Two joints of a robot arm are linked by one straight member, which also hides their wiring.

- Datum: the first joint's mating face. The second joint's face is parallel to it, 180 mm away. Both faces are 88 mm across.
- Each joint carries a round plug, 79.94 mm across, that fills the space from 6.5 to 20.5 mm in front of its face.
- The first plug has two 3 mm pin holes, 13 mm from its face at ±60°. The second has six M4 radial threads, 13 mm from its face, from 30° every 60°.
- The first end may be permanent. The second must come apart with hand tools, so that a plug pair in the wiring can be drawn out.
- The two joint axes must be parallel.
- Peak bending moment: 107 N m.
- Wires lie inside in a loop of 20 mm radius.
- Dust, spatter and splashes.
- 300 a year.

A round tube as wide as the joints' faces is stiff for its weight and leaves the wires plenty of room. I turn it from 6061, 88 mm outside.

The middle has a 2.5 mm wall. At 107 N m it sees only about 8 MPa, so strength does not set the wall; below this the tube would become awkward to clamp and bore. Each end has a seat of 80 mm bore, 23 mm deep, with a 4 mm wall, thick enough for the countersunk screw heads at the second end.

The first end is bonded to its plug, and two spring pins clock it. The second is held by six M4 screws, and bending loads each with at most 2 × 107 / (6 × 0.04) = 0.9 kN. Undoing them opens the tube for the wiring. The bond seals the first end. At the second, a self-adhesive rubber band round the tube covers the screws and is peeled off to reach them. It leaves the end face open, where splashes would creep in through the 0.03 mm gap round the plug, so I have that plug's rim coated all round with a non-hardening sealing compound before the tube is pushed on. The joint still comes apart with hand tools; the rim is wiped and coated afresh each time it is closed.

Parallel joint axes depend on how the two hole patterns stand to each other. Both are drilled in one jig, in one clamping. Countersinks are cut slightly deep, so the heads end 0.3 mm under the surface.

CAD program (OpenSCAD, mm):

```openscad
// Upper arm tube.

$fn = 96;
eps = 0.5;

CLEAR = 4.5;  // M4
SUNK_HEAD = 8.96;  // ISO 10642 M4

d = 90;  // housing
reach = 50;  // axis to the branch's face
SEAM_EDGE = 1;
branch_d = d - 2 * SEAM_EDGE;

TUBE_WALL = 4;
TUBE_SCREWS = 6;
TUBE_SINK = 0.3;
plug_d = branch_d - 2 * TUBE_WALL;

UPPER_ARM = 280;
TUBE_SCREW_Z = 13;
TUBE_WAIST = 2.5;
TUBE_PIN = 3;
PIN_ANGLES = [-60, 60];
UPPER_TUBE_L = UPPER_ARM - 2 * reach;

seat = 23;  // length of the plug's seat at either end
edge = 0.3;  // outer chamfers
lead = 0.5;  // chamfers at the bore's mouths
hole_depth = TUBE_WALL + 0.5;

module tube(length) {
    r = branch_d / 2;
    bore = plug_d / 2;
    waist = r - TUBE_WAIST;

    // From either end: the seat, then the step to the thinner wall.
    rotate_extrude($fn = 360)
        polygon([
            [bore + lead, 0],
            [r - edge, 0],
            [r, edge],
            [r, length - edge],
            [r - edge, length],
            [bore + lead, length],
            [bore, length - lead],
            [bore, length - seat],
            [waist, length - seat],
            [waist, seat],
            [bore, seat],
            [bore, lead]
        ]);
}

// Places its children on the tube's outside, with z pointing outwards.
module radial(z, angles) {
    for (a = angles)
        rotate([0, 0, a])
            translate([branch_d / 2, 0, z])
                rotate([0, 90, 0])
                    children();
}

module hole(size) {
    translate([0, 0, -hole_depth])
        cylinder(d = size, h = hole_depth + eps);
}

module countersunk_hole(size, countersink) {
    sink = (countersink - size) / 2;
    hole(size);
    translate([0, 0, -sink])
        cylinder(r1 = size / 2, r2 = countersink / 2 + eps, h = sink + eps);
}

difference() {
    tube(UPPER_TUBE_L);

    // For the screws at the end that comes apart; its plug's rim is set in non-hardening sealing compound.
    radial(UPPER_TUBE_L - TUBE_SCREW_Z, [30 : 360 / TUBE_SCREWS : 359])
        countersunk_hole(CLEAR, SUNK_HEAD + 2 * TUBE_SINK);

    // Drilled in the same jig as the screws' holes, so that the axes at the tube's two ends are parallel.
    radial(TUBE_SCREW_Z, PIN_ANGLES)
        hole(TUBE_PIN);
}
```
